A spraying drone carries its rotors in pairs. This part joins each pair's fork to the centre frame and takes the harness out to it. 8,000 are needed a year.

Measured along its axis from its inner end:
- A clamp of 28 mm bore grips it from 0 to 38 mm. A 3 mm peg stands up into it from below at 19 mm.
- The fork's socket, 28.1 mm in bore, starts at 261 mm and has its floor at 303.1 mm at the nearest. A 3.9 mm peg stands up from below at 287 mm.
- The pair lifts with up to 102 N at 641 mm, again and again through the machine's life.
- If one rotor of the pair stops, the other pulls with 51 N, 286 mm to one side.
- The harness needs a clear bore of 22 mm.
- Crop chemicals and rinse water reach the outside.

Bending decides the wall. At the clamp's outer edge the moment is 102 N × 603 mm = 61.5 N·m. A 28 x 1.5 mm tube has a section modulus of 785 mm³, so it sees 78 MPa. With a 1 mm wall it would see 111 MPa, above the roughly 95 MPa that 6061-T6 stands for very many cycles. The twist of 14.6 N·m adds only 9 MPa of shear.

The 25 mm bore passes the harness with room to spare. A round tube serves bending and twist alike, so I saw it from stock, 303 mm long. That leaves only 0.1 mm to the socket's floor, less than a saw's scatter, so the length may be up to 0.5 mm short but never over.

Two holes, 3.1 and 4 mm, go through the lower wall only. They lie on one line, so the pegs set the fork level with the frame. Both sit inside the clamp or the socket, away from the most stressed free length. Anodising protects the surface.

The model, in build123d:

```python
"""Root tube."""

import math
from build123d import *

UP = (0, 0, 1)
FORK_R = 375
SADDLE_FROM = 52
DOWEL_X = 19
ROOT_D, ROOT_WALL, ROOT_END = 28, 1.5, -20
ROOT_L = FORK_R + ROOT_END - SADDLE_FROM
FORK_PIN_X = -36
LOCATING_HOLE = 4


def tan(angle):
    return math.tan(math.radians(angle))


def turned(points, radii=None):
    """A solid of revolution about z through (radius, z) points; radii rounds the corners that it numbers."""
    with BuildPart() as part:
        with BuildSketch(Plane.XZ) as section:
            Polygon(*points, align=None)
            for k, radius in (radii or {}).items():
                fillet(section.vertices().sort_by_distance((*points[k], 0))[0], radius)
        revolve(axis=Axis.Z)
    return part.part


def drilling(start, along, d, depth, **finish):
    return {"at": list(start), "along": list(along), "d": d, "depth": depth, **finish}


def cutters(holes):
    """What drills, reamers and taps take away."""
    solids = []
    for hole in holes:
        r, depth = hole.get("ream", hole["d"]) / 2, hole["depth"]
        mouth = [(hole["tap"] / 2, 0), (hole["tap"] / 2, hole["tap_depth"]), (r, hole["tap_depth"])] if "tap" in hole else [(r, 0)]
        if "countersink" in hole:
            mouth = [(hole["countersink"] / 2, 0), (r, hole["countersink"] / 2 - r)]
        solids.append(Plane(hole["at"], z_dir=hole["along"]).location * turned([(0, 0), *mouth, (r, depth), (0, depth + r / tan(59))]))
    return solids


def drilled(blank, holes):
    with BuildPart() as part:
        add(blank)
        add(cutters(holes), mode=Mode.SUBTRACT)
    return part.part


ROOT_TUBE_HOLES = [drilling((x, 0, -ROOT_D / 2), UP, d, 3) for x, d in ((DOWEL_X, 3.1), (FORK_R + FORK_PIN_X - SADDLE_FROM, LOCATING_HOLE))]
d = ROOT_D
wall = ROOT_WALL
length = ROOT_L
holes = ROOT_TUBE_HOLES

with BuildPart() as part:
    with BuildSketch(Plane.YZ):
        Circle(d / 2)
        Circle(d / 2 - wall, mode=Mode.SUBTRACT)
    extrude(amount=length)

result = drilled(part.part, holes) if holes else part.part
```
